Design the first gear of a robot's base drive. It sits on the servo motor and drives an idler.

Datum: the motor's flange face, measuring along the shaft.
- Shaft: 38 mm, from a shoulder at 5 mm to its end at 80 mm. It has a 10 x 8 x 50 key, whose slot runs from 24 to 74 mm, and an M10 thread in the end for a screw and a 48 mm cap.
- Idler: module 3, 20°, 40 teeth, 99 mm away, with its teeth between 50 and 75 mm.
- The motor must lift out with this gear on it, through a 94 mm hole.

Torque is 51 N m rated and 133 N m at peak, in both directions, at up to about 3,000 rpm. It runs in semi-fluid grease. Backlash should be small, since it shows at the tool. 150 a year.

A centre distance of 99 mm with a 40-tooth idler leaves 26 teeth of module 3. The tip circle is 84 mm, so the gear passes the 94 mm hole with the motor.

At peak, the teeth carry 133 / 0.039 = 3.4 kN. Over the idler's 25 mm width that is about 130 MPa of bending at the root, which case-hardened 16MnCr5 bears in both directions, with a hard flank against wear. The teeth are 27 mm wide, 1 mm more than the idler's at each end, so small errors along the shaft don't narrow the contact. They are cut 0.06 mm thin for backlash.

The body is 76 mm long, from the shaft's shoulder to 1 mm past its end. The cap therefore clamps the gear and not the shaft. Outside the teeth, the hub is 58 mm across, which clears the idler and leaves 6.7 mm over the keyway.

It is turned, broached and hobbed; the bore and the teeth's flanks are ground after hardening, which warps them by hundredths of a millimetre. That is too much for so little backlash, at 12 m/s on the pitch circle.

CAD program (FreeCAD, mm):

```python
"""Large pinion. z = 0 is the motor's flange face, and the shaft points to -z: 50 mm along it is z = -50."""

import math
import FreeCAD as App
import Part
from FreeCAD import Vector


def polar(r, angle):
    return Vector(r * math.cos(math.radians(angle)), r * math.sin(math.radians(angle)), 0)


SHAFT, SHAFT_LENGTH = 38, 80
KEY_WIDTH, KEY_IN_HUB = 10, 3.3  # DIN 6885 A
PILOT_LENGTH = 4
MODULE, BACKLASH, FACE_WIDTH = 3, 0.06, 25
PINION_TEETH = 26
GEARS1 = -50
HUB = 58
EDGE = 0.5


def teeth(count):
    """Involute outline, 20 degrees, with a tooth on +x."""
    pitch, angle = MODULE * count / 2, math.radians(20)
    base, tip, root = pitch * math.cos(angle), pitch + MODULE, pitch - 1.25 * MODULE

    def half(r):
        a = math.acos(min(base / r, 1))
        return math.degrees((math.pi * MODULE / 2 - BACKLASH) / (2 * pitch) + math.tan(angle) - angle - math.tan(a) + a)

    radii, edges = (max(base, root), (max(base, root) + tip) / 2, tip), []
    step = 360 / count
    for k in range(count):
        mid = step * k
        rise = [polar(r, mid - half(r)) for r in radii]
        fall = [polar(r, mid + half(r)) for r in reversed(radii)]
        low = [polar(root, mid - half(root)), polar(root, mid + half(root)), polar(root, mid + step / 2), polar(root, mid + step - half(root))]
        if base > root:
            edges.append(Part.makeLine(low[0], rise[0]))
        edges.append(Part.Arc(*rise).toShape())
        edges.append(Part.Arc(rise[-1], polar(tip, mid), fall[0]).toShape())
        edges.append(Part.Arc(*fall).toShape())
        if base > root:
            edges.append(Part.makeLine(fall[-1], low[1]))
        edges.append(Part.Arc(*low[1:]).toShape())
    return Part.Face(Part.Wire(edges))


def make_large_pinion():
    """It sits against the motor shaft's shoulder; its teeth are a little wider than the idler's."""
    start, end = -SHAFT_LENGTH - 1, -PILOT_LENGTH - 1
    z0, z1 = GEARS1 - FACE_WIDTH - 1, GEARS1 + 1

    gear = teeth(PINION_TEETH)
    gear.translate(Vector(0, 0, z0))
    gear = gear.extrude(Vector(0, 0, z1 - z0))

    hub = Part.makeCylinder(HUB / 2, end - start, Vector(0, 0, start))
    bore = Part.makeCylinder(SHAFT / 2, end - start + 2, Vector(0, 0, start - 1))
    piece = hub.fuse(gear).cut(bore).removeSplitter()

    # break the edges of the hub and the bore at both ends
    rims = [e for e in piece.Edges if min(abs(e.CenterOfMass.z - start), abs(e.CenterOfMass.z - end)) < 1e-4]
    piece = piece.makeChamfer(EDGE, rims)

    keyway = Part.makeBox(SHAFT / 2 + KEY_IN_HUB, KEY_WIDTH, end - start + 2, Vector(0, -KEY_WIDTH / 2, start - 1))
    return piece.cut(keyway)


result = make_large_pinion()
Part.show(result)
```
